The tail of a small toy robot rides on a bought ball castor, pushed up into a socket in the base. In use the robot's weight holds it there; this part must hold it when the robot is lifted or dropped.

Heights are above the floor, on the ball's axis:

- Ball: 12 mm across, resting on the floor.
- Castor rim: 22 mm across, from 4.5 to 6.5 mm. Its cover tapers below the rim to 13.1 mm across at 4.0 mm.
- Socket: 21.9 mm across at most, ending at 6.5 mm.
- Base: two bosses, 16.2 mm left and right of the axis, ending at 7.6 mm, for 2.3 mm screws from below.
- The castor weighs 23 g; drops are from 850 mm.
- The robot crosses 1 mm cards, mat edges and short carpet. Stay at least 2.5 mm above the floor.
- The castor must be replaceable.
- 50,000 a year.

I hold the castor by its rim and leave the ball free. The keeper is a ring with a lip that reaches 3.4 mm under the rim, with 0.1 mm of play, so screwing it up doesn't squeeze the castor. Its bore is 15 mm, which clears both the cover and the ball.

The lip is 1.2 mm thick, and its underside is 3.2 mm above the floor. A card passes freely, but carpet pile may brush the ring, so I mould it in acetal, which is slippery and tough. The lower outside edge slopes, so that it rides over what it meets.

Two ears, 1.6 mm thick, lie against the base's bosses. They sit well above the ring's foot, so the screw heads stay higher than the lip's underside and don't catch. Two screws out, and the castor can be changed.

CAD program (CadQuery, mm):

```python
"""Ball keeper. A ring under the castor's rim."""

import cadquery as cq

THIN_WALL = 1.6
PLAY = 0.2
PASS_D = 2.6
EAR_SEAT = 6  # the ears' undersides, where the screw heads bear
KEEPER_SCREW_X, KEEPER_FOOT, KEEPER_BORE = 16.2, 3.2, 15
CASTER_OUT = 6.5
CASTER_RIM_D = 22
CASTER_RIM_T = 2
KEEPER_SCREWS = [(-KEEPER_SCREW_X, 0), (KEEPER_SCREW_X, 0)]


inner, lip, top = CASTER_RIM_D / 2 + PLAY, CASTER_OUT - CASTER_RIM_T - PLAY / 2, EAR_SEAT + THIN_WALL
outer = inner + THIN_WALL

ring = (
    cq.Workplane("XZ")
    .polyline([
        (KEEPER_BORE / 2, KEEPER_FOOT),
        (inner + 0.5, KEEPER_FOOT),
        (outer, lip),
        (outer + 0.1, EAR_SEAT),
        (outer, top),
        (inner + 0.2, top),
        (inner, lip),
        (KEEPER_BORE / 2 + 0.1, lip),
    ])
    .close()
    .revolve(360, (0, 0, 0), (0, 1, 0))
)

ears = (
    cq.Workplane("XY", origin=(0, 0, EAR_SEAT))
    .slot2D(2 * KEEPER_SCREW_X + 6.4, 6.4)
    .extrude(THIN_WALL)
    .faces(">Z")
    .workplane(origin=(0, 0, top))
    .circle(inner + 0.8)
    .cutThruAll()
    .pushPoints(KEEPER_SCREWS)
    .hole(PASS_D)
)

result = ring.union(ears)
```
